- Soft stop between the piston and the end cap of a 16 mm air cylinder, one on each piston face.
- Each must absorb 0.15 J while the air still pushes with 201 N, and give no more than 0.8 mm.
- Datum: the piston's face, z 0. A neck, Ø7, stands out of it for 2 mm; ahead of that comes a Ø8 shoulder.
- It lands on a flat cap face with a central hole of up to 9 mm. The air comes in round the disc's rim, not through that hole.
- On the way back the air must reach the whole piston face at once, even at 2 bar, when the seals alone resist with about 11 N.
- Clean, slightly greasy air.
- 6,000 a year.

At 6,000 a year a small elastic disc is a moulding job, and polyurethane of about 90 Shore A takes repeated blows and grease. The disc is 14.5 mm across and 2 mm thick. It is estimated to give 0.55 mm, which makes the peak force about 2 x (0.15 + 201 x 0.00055) / 0.00055 = 950 N.

The hole is 6.8 mm, so the disc grips the 7 mm neck and stays behind the 8 mm shoulder.

A flat disc could seal against the cap. The air would then act only on the ring outside it, π/4 x (16² − 14.5²) = 36 mm², and 2 bar would give 7 N, less than the seals' friction. Four grooves, 1.2 mm wide and 0.6 mm deep, therefore run in the landing face from just outside the hole to the rim, and so connect the cap's central hole with the air outside. The back is plain, and the mould parts there.

The part in CadQuery (millimetres):

```python
"""Cushion. Its back lies on z = 0. Drawn free: it is stretched on its neck."""

import cadquery as cq

CUSHION_OD, CUSHION_T = 14.5, 2  # 90 Shore A; the rated 0.15 J and the air's work at 10 bar press it in 0.55 mm, with 950 N
CUSHION_NECK = 7
CUSHION_GRIP = 0.2
CUSHION_GROOVES, CUSHION_GROOVE_W, CUSHION_GROOVE_DEEP = 4, 1.2, 0.6  # let air behind a seated cushion

cushion = (
    cq.Workplane("XY")
    .circle(CUSHION_OD / 2)
    .circle((CUSHION_NECK - CUSHION_GRIP) / 2)
    .extrude(CUSHION_T)
    .faces(">Z")
    .workplane(origin=(0, 0, CUSHION_T))
    .polarArray(CUSHION_OD / 2, 45, 360, CUSHION_GROOVES)
    .rect(CUSHION_OD / 2, CUSHION_GROOVE_W)
    .cutBlind(-CUSHION_GROOVE_DEEP)
)

result = cushion
```
